The fittings on top of a tracked robot need a firm base, because the deck below is only 3 mm sheet with two large windows. Needed: 20 a year.

Positions are from the camera post's axis, rearward and to either side, in mm.

- Post: four M5 screws from below at ±10, ±13; leads rise in a 16 mm hole at its centre.
- A 22 mm cable hole at 50, 0.
- Plastic housing, M4: 70, ±24; −48, ±64; −48, ±88.
- Computer and radio, M4: −40 and 60, ±76. They give off 12 W together.
- Antennas, M4: 23 and 81, ±117.
- M4 screws down into the deck at −50, 0 and 90, 0, and into the frame under it at 12, ±118.
- The deck's two windows: from −18 to 78, and from 32 to 100 to each side. The base is bedded on the deck in polyurethane sealant, which keeps rain out of them.
- Room: 109 forward, 125 rearward, 140 to each side.
- In a roll-over, 450 N may push sideways 150 mm above the plate.
- Rain; hands reach over it.

Fourteen M4 screws need threads in the base itself, and the post needs stiffness. A 5 mm plate of 6061 gives seven turns of M4 thread, where the 3 mm deck has four. It also spreads the heat of computer and radio, which stand directly on it.

The roll-over load makes 450 × 0.15 = 67 N m at the post's foot, half of it to each side. The weakest line beside the post's axis has about 120 mm of metal left: 33,500 / (120 × 5² / 6) = 67 MPa, even without the deck's help.

At 183 × 246 mm the plate reaches just past the antennas' outer screws and covers the deck's windows. The four screws down into deck and frame pass through 4.5 mm holes.

Rows of slots 4 mm wide lie in the front part and along the sides. The plate is laser-cut flat and tapped in a jig. It is tumbled, so that its edges don't cut hands, then powder coated with the threads masked.

CAD program (build123d, mm):

```python
"""Payload plate, its underside at z = 0. +x is rearward; the camera post's axis lies at x = 118, y = 0."""

import math
from build123d import *

LEFT, RIGHT = -1, 1
SIDES = (LEFT, RIGHT)
CLEAR = {3: 3.4, 4: 4.5, 5: 5.5, 6: 6.6}  # ISO 273 medium
PAYLOAD_X, PAYLOAD_Y, PAYLOAD_T = (33, 216), 123, 5
PAYLOAD_SCREWS, PAYLOAD_BOLTS = [(68, 0), (208, 0)], [(130, s * 118) for s in SIDES]  # into the deck, and through it into the frame
BOX_X = (58, 198)
BOX_NOTCH = (142, 42)
MODULE_X = 128
MODULE_Y = 76
MODULE_EARS = 50
BOX_SCREWS = [(x, s * y) for s in SIDES for x, y in ((188, 24), (70, 64), (70, 88))]
DECK_CABLE_HOLE, DECK_CABLE_D = (168, 0), 22
ANTENNA = (170, 117)
ANTENNA_EARS = 29
POST_X = 118
POST_BORE = 16
POST_SCREWS = [(x, y) for x in (-10, 10) for y in (-13, 13)]


def outline_face(corners):
    """The face inside corners (x, y), (x, y, radius) or (x, y, -chamfer)."""
    points, ends, edges = [Vector(c[0], c[1]) for c in corners], [], []
    for k, p in enumerate(points):
        size = corners[k][2] if len(corners[k]) > 2 else 0
        back, on = (points[k - 1] - p).normalized(), (points[(k + 1) % len(points)] - p).normalized()
        half = math.radians(back.get_angle(on)) / 2
        cut = size / math.tan(half) if size > 0 else -size
        middle = p + (back + on).normalized() * (size / math.sin(half) - size) if size > 0 else None
        ends.append((p + back * cut, middle, p + on * cut))
    for (a, middle, b), following in zip(ends, ends[1:] + ends[:1]):
        if (a - b).length > 1e-6:
            edges.append(Edge.make_line(a, b) if middle is None else Edge.make_three_point_arc(a, middle, b))
        if (following[0] - b).length > 1e-6:
            edges.append(Edge.make_line(b, following[0]))
    face = Face(Wire(edges))
    return face if face.normal_at().Z > 0 else -face


class Outline(BaseSketchObject):
    """A sketch object from corners, each sharp, rounded or chamfered."""

    _applies_to = [BuildSketch._tag]

    def __init__(self, corners, mode=Mode.ADD):
        super().__init__(outline_face(corners), 0, None, mode)


def box_corners(x0, x1, y0, y1, size=0):
    return [(x0, y0, size), (x1, y0, size), (x1, y1, size), (x0, y1, size)]


def holes(d, points):
    with Locations(*points):
        Circle(d / 2, mode=Mode.SUBTRACT)


MODULE_SCREWS = [(MODULE_X + a * MODULE_EARS, s * MODULE_Y) for s in SIDES for a in SIDES]
ANTENNA_SCREWS = [(ANTENNA[0] + a * ANTENNA_EARS, s * ANTENNA[1]) for s in SIDES for a in SIDES]

front, rear = PAYLOAD_X
with BuildPart() as plate:
    with BuildSketch():
        Outline(box_corners(front, rear, -PAYLOAD_Y, PAYLOAD_Y, 9))
        for y in range(-110, 111, 20):  # slots, right through
            end = 90 if abs(y) < BOX_NOTCH[1] else BOX_X[0] + (12 if abs(y) > 100 else 0)
            with Locations(((front + 7 + end) / 2, y)):
                SlotOverall(end - front - 7, 4, mode=Mode.SUBTRACT)
        with Locations(*[(86, s * ANTENNA[1]) for s in SIDES]):
            SlotOverall(72, 4, mode=Mode.SUBTRACT)
        holes(CLEAR[4], PAYLOAD_SCREWS + PAYLOAD_BOLTS)
        holes(4, MODULE_SCREWS + BOX_SCREWS + ANTENNA_SCREWS)
        holes(CLEAR[5], [(POST_X + x, y) for x, y in POST_SCREWS])
        holes(POST_BORE, [(POST_X, 0)])
        holes(DECK_CABLE_D, [DECK_CABLE_HOLE])
    extrude(amount=PAYLOAD_T)

result = plate.part
```
